A piezo actuator must push a strut in a straight line, without friction or play. This part holds the actuator and guides its motion. Datum: the strut's shoulder, on the push axis; sizes run back from there.

- Actuator: steel case 10 mm across and 24 long, from 25 to 49 mm back, with a ball tip in front and a cone behind. Free stroke 17.4 µm, stiffness 49 N/µm. It must not be twisted or bent, and lifts out sideways.
- A ball-ended M5 × 0.5 screw behind it applies 250 N.
- Tip seat: a 3.26 mm shank, 5 long, its shoulder 20 back.
- Strut: M4 stud, 9 long.
- Mounting face: 8 mm from the axis. M4 threads at 30 and 41 back, 12 to opposite sides; 3 mm dowels mirrored to them, standing 5 out.
- A second drive runs alongside at 36 mm pitch.
- Stroke left at the strut: at least 12 µm.
- Quantity: 12 a year.

Only bending gives motion without friction, so a small slider hangs on four leaves within one milled plate, 62 × 35 × 16 mm. The two pairs of leaves, 11 mm apart, stop it tilting.

Each leaf is 9 long, 1.2 thick and 10 high. With their corner radii the four take about 10 N/µm, which leaves 17.4 × 49 / 59 = 14 µm. In steel they would be nearly three times as stiff and leave about 11, too little. Preload and stroke bend them 0.039 mm. The radii shorten the bending length to about 7.9 mm: 3 × 71,700 × 1.2 × 0.039 / 7.9² = 161 MPa, easy for 7075.

The 1.6 mm radii suit a 3 mm cutter. Slider and leaves are relieved 3 mm on both faces, so they never touch the seat. The actuator drops into an open pocket 10.1 mm wide. Holes are made while the plate is solid; the leaves are freed last.

CAD program (OpenSCAD, mm):

```openscad
// Flexure plate.

$fn = 96;
eps = 0.01;

LEAD_IN = 0.4;
DOWEL_PLAY = 0.02;  // a dowel's other hole is so much over

FLEX_L = 62;
FLEX_W = 35;
FLEX_T = 16;
FLEX_RELIEF = 3;
FLEX_R = 1.5;
SLIDER_L = 20;
SLIDER_W = 8;
LEAF_T = 1.2;
LEAF_L = 9;
LEAF_X = [-4.5, -15.5];
LEAF_R = 1.6;
SLIDER_ROOM = 24;
STACK_D = 10;
STACK_POCKET_W = STACK_D + 0.1;
STACK_POCKET_END = -53;
STACK_POCKET_R = 2.6;
STRUT_STUD_L = 9;

FLEX_SCREWS = [[-30, 12], [-41, -12]];
SCREW_D = 4.5;  // M4 clearance
SCREW_SINK_D = 8;
SCREW_SINK = 4;
FLEX_DOWELS = [for (p = FLEX_SCREWS) [p[0], -p[1]]];
DOWEL_D = 3 + DOWEL_PLAY;
DOWEL_DEPTH = 10 / 2 + 1;  // half of an ISO 2338 dowel, and room
STRUT_D = 4;
STRUT_CORE = 3.3;
PRELOAD_D = 5;  // M5 x 0.5
PRELOAD_EPS = 0.0001;  // the hole is wider than the flat end of the pocket, and its rim stops there

inner = SLIDER_W / 2;
outer = SLIDER_W / 2 + LEAF_L;
front = LEAF_X[0];
back = LEAF_X[1];

module round_corners(r) {
    offset(r = r) offset(delta = -r) children();
}

module slider_room() {
    half = [
        [-SLIDER_L, inner],
        [back - LEAF_T / 2, inner],
        [back - LEAF_T / 2, outer],
        [-SLIDER_ROOM, outer]
    ];
    round_corners(LEAF_R)
        polygon(concat(half, [for (i = [3:-1:0]) [half[i][0], -half[i][1]]]));
}

module leaf_windows() {
    for (span = [[back + LEAF_T / 2, front - LEAF_T / 2], [front + LEAF_T / 2, LEAF_L]])
        for (y = [-outer, inner])
            translate([span[0], y])
                round_corners(LEAF_R)
                    square([span[1] - span[0], LEAF_L]);
}

module blank() {
    linear_extrude(FLEX_T, center = true)
        difference() {
            round_corners(FLEX_R)
                translate([-FLEX_L, -FLEX_W / 2])
                    square([FLEX_L, FLEX_W]);
            slider_room();
            leaf_windows();
        }
}

// slider and leaves stand clear of the seat
module reliefs() {
    for (z = [-FLEX_T / 2 - eps, FLEX_T / 2 - FLEX_RELIEF])
        translate([0, 0, z])
            linear_extrude(FLEX_RELIEF + eps)
                round_corners(LEAF_R)
                    square([2 * SLIDER_ROOM, 2 * outer], center = true);
}

// runs out into the slider's room
module stack_pocket() {
    translate([STACK_POCKET_END, 0, -STACK_POCKET_W / 2])
        linear_extrude((FLEX_T + STACK_POCKET_W) / 2 + eps)
            round_corners(STACK_POCKET_R)
                translate([0, -STACK_POCKET_W / 2])
                    square([-SLIDER_L - STACK_POCKET_END - eps, STACK_POCKET_W]);
}

module screw_holes() {
    for (p = FLEX_SCREWS)
        translate(p) {
            cylinder(d = SCREW_D, h = FLEX_T + 2 * eps, center = true);
            translate([0, 0, FLEX_T / 2 - SCREW_SINK])
                cylinder(d = SCREW_SINK_D, h = SCREW_SINK + eps);
        }
}

module dowel_holes() {
    for (p = FLEX_DOWELS)
        translate([p[0], p[1], -FLEX_T / 2 - eps]) {
            cylinder(d = DOWEL_D, h = DOWEL_DEPTH + eps);
            cylinder(r1 = DOWEL_D / 2 + LEAD_IN + eps, r2 = DOWEL_D / 2, h = LEAD_IN + eps);
        }
}

// its core runs on through the slider, and takes the tip seat
module strut_hole() {
    translate([eps, 0, 0])
        rotate([0, -90, 0]) {
            cylinder(d = STRUT_D, h = STRUT_STUD_L + 2 + eps);
            cylinder(d = STRUT_CORE, h = SLIDER_L + 2 * eps);
        }
}

module preload_hole() {
    translate([-FLEX_L - eps, 0, 0])
        rotate([0, 90, 0])
            cylinder(d = PRELOAD_D, h = FLEX_L + STACK_POCKET_END + eps + PRELOAD_EPS);
}

difference() {
    blank();
    reliefs();
    stack_pocket();
    screw_holes();
    dowel_holes();
    strut_hole();
    preload_hole();
}
```
